The pinion sits on the end of a motor shaft and drives the first wheel of a gear unit. Positions run from the shaft's shoulder toward the shaft end.

- Shaft: 12.02 mm, with a key 4 × 4 × 14 mm sunk 2.5 mm. A retaining ring's groove begins at 16 mm.
- Wheel: 62 teeth, normal module 1, 20° pressure angle, 25° left-hand helix, from 1 to 15 mm, at centres of 46.3 mm. The ratio is 2.82. Its teeth are pointed on the motor's side.
- When the motor is fitted, the pinion slides endwise into the wheel where nobody can see it. The rotor is free to turn.
- Torque 2.5 Nm at 1,400 rpm, with a peak of 5.7 Nm as the motor stalls, in splashed oil.
- 5,000 a year.

The ratio gives 22 teeth, and a right-hand helix of 25° matches the wheel. The pinion is 26.3 mm across its tips, small enough to turn from bar. It fills the 16 mm between shoulder and ring, so it covers the wheel's teeth by 1 mm at each end.

The load is light: 5.7 / 0.0121 = 470 N on a 14 mm face. Every tooth meets the wheel often at 1,400 rpm, though, so I choose 16MnCr5 and case-harden it. The keyway is broached and leaves 2.8 mm of metal below the tooth roots.

Fitting it blind decides the leading end. Square-ended teeth would butt against the wheel's. A vee is therefore milled through each gap at that end, leaving every tooth as a ridge that falls back toward its tip. Ridge slides off ridge, the rotor turns a little and the pinion goes home. The bore is ground after hardening.

The model, in CadQuery:

```python
"""Input pinion. Its own z runs along the shaft toward the motor: the shaft's shoulder is at z = 108, the retaining ring at z = 92."""

import math
import cadquery as cq

PRESSURE_ANGLE = 20
INPUT_MODULE, INPUT_TEETH, INPUT_HELIX, INPUT_BACKLASH = 1, (22, 62), 25, 0.05
POINT_DEPTH, POINT_SLOPE = 1.7, 20  # of the vee notches that point the input pair's teeth where they slide into mesh
LEAD_IN = 0.5
PINION_KEY = (4, 4, 14, 2.5, 1.8)
PINION_X = (92, 108)
PINION_SEAT = 12
SIDES = (-1, 1)


def tan(degrees):
    return math.tan(math.radians(degrees))


def polar(radius, degrees):
    return radius * math.cos(math.radians(degrees)), radius * math.sin(math.radians(degrees))


class Helical:
    """An involute helical gear whose teeth run over `span` along its own z; at the span's start a tooth stands on +x.

    The flanks are hobbed and hardened but not ground, for want of a gear grinder"""

    def __init__(self, module, teeth, helix, shift, backlash, span):
        self.module, self.teeth, self.helix, self.shift, self.backlash, self.span = module, teeth, helix, shift, backlash, span
        self.pitch_r = module * teeth / 2 / math.cos(math.radians(helix))
        self.tip_r, self.root_r = self.pitch_r + module * (1 + shift), self.pitch_r - module * (1.25 - shift)

    def twist(self, z):
        return math.degrees((z - self.span[0]) * tan(self.helix) / self.pitch_r)

    def half_tooth(self, radius):
        pressure = math.atan(tan(PRESSURE_ANGLE) / math.cos(math.radians(self.helix)))
        here = math.acos(min(1, self.pitch_r * math.cos(pressure) / radius))
        at_pitch = (math.pi / 2 + 2 * self.shift * tan(PRESSURE_ANGLE) - self.backlash / self.module) / self.teeth
        return math.degrees(at_pitch + math.tan(pressure) - pressure - math.tan(here) + here)

    def solid(self):
        start, end = self.span
        radii = [self.root_r + (self.tip_r - self.root_r) * k / 6 for k in range(7)]
        step = 360 / self.teeth
        profile = cq.Workplane("XY", origin=(0, 0, start)).moveTo(*polar(self.root_r, -self.half_tooth(self.root_r)))
        for k in range(self.teeth):
            rising, falling = ([polar(r, k * step + side * self.half_tooth(r)) for r in radii] for side in SIDES)
            profile = (
                profile.spline(rising[1:], includeCurrent=True)
                .threePointArc(polar(self.tip_r, k * step), falling[-1])
                .spline(falling[-2::-1], includeCurrent=True)
            )
            if k < self.teeth - 1:
                profile = profile.lineTo(*polar(self.root_r, (k + 1) * step - self.half_tooth(self.root_r)))
        return profile.close().twistExtrude(end - start, self.twist(end))

    def notches(self):
        """A vee through each gap at the start face; between them each tooth ends in a ridge that falls back to its tip."""
        inner, run = self.pitch_r - self.module, 2 * self.module + 2 * POINT_DEPTH
        high = POINT_DEPTH + run * tan(POINT_SLOPE) + 0.1
        point = cq.Vector(inner, 0, self.span[0] + POINT_DEPTH)
        inner_side = cq.Plane(origin=point, xDir=(0, 1, 0), normal=(-1, 0, tan(POINT_SLOPE)))
        notch = cq.Workplane(obj=cq.Solid.makeCone(0, high, high, point, cq.Vector(0, 0, -1))).intersect(
            cq.Workplane(inner_side).rect(4 * high, 4 * high).extrude(2 * high)
        )
        section = notch.faces("%PLANE").faces(">Z").val()
        way = cq.Vector(run, 0, run * tan(POINT_SLOPE))
        notch = notch.union(cq.Workplane(obj=cq.Solid.extrudeLinear(section, way)))
        return [notch.rotate((0, 0, 0), (0, 0, 1), 360 * (k + 0.5) / self.teeth).val() for k in range(self.teeth)]


INPUT_PINION = Helical(INPUT_MODULE, INPUT_TEETH[0], INPUT_HELIX, 0, INPUT_BACKLASH, PINION_X)


def keyed_bore(d, wide, reach, span):
    """A chamfered bore with its broached keyway on +x."""
    start, end = span
    bore = (
        cq.Workplane("XZ")
        .polyline([(0, start), (d / 2 + LEAD_IN, start), (d / 2, start + LEAD_IN), (d / 2, end - LEAD_IN), (d / 2 + LEAD_IN, end), (0, end)])
        .close()
        .revolve(360, (0, 0, 0), (0, 1, 0))
    )
    keyway = cq.Workplane("XY", origin=(reach / 2, 0, start)).box(reach, wide, end - start, centered=(True, True, False))
    return bore.union(keyway)


pinion = cq.Workplane(obj=INPUT_PINION.solid().findSolid().cut(*INPUT_PINION.notches()))
pinion = pinion.cut(keyed_bore(PINION_SEAT, PINION_KEY[0], PINION_SEAT / 2 + PINION_KEY[4], PINION_X))

result = pinion
```
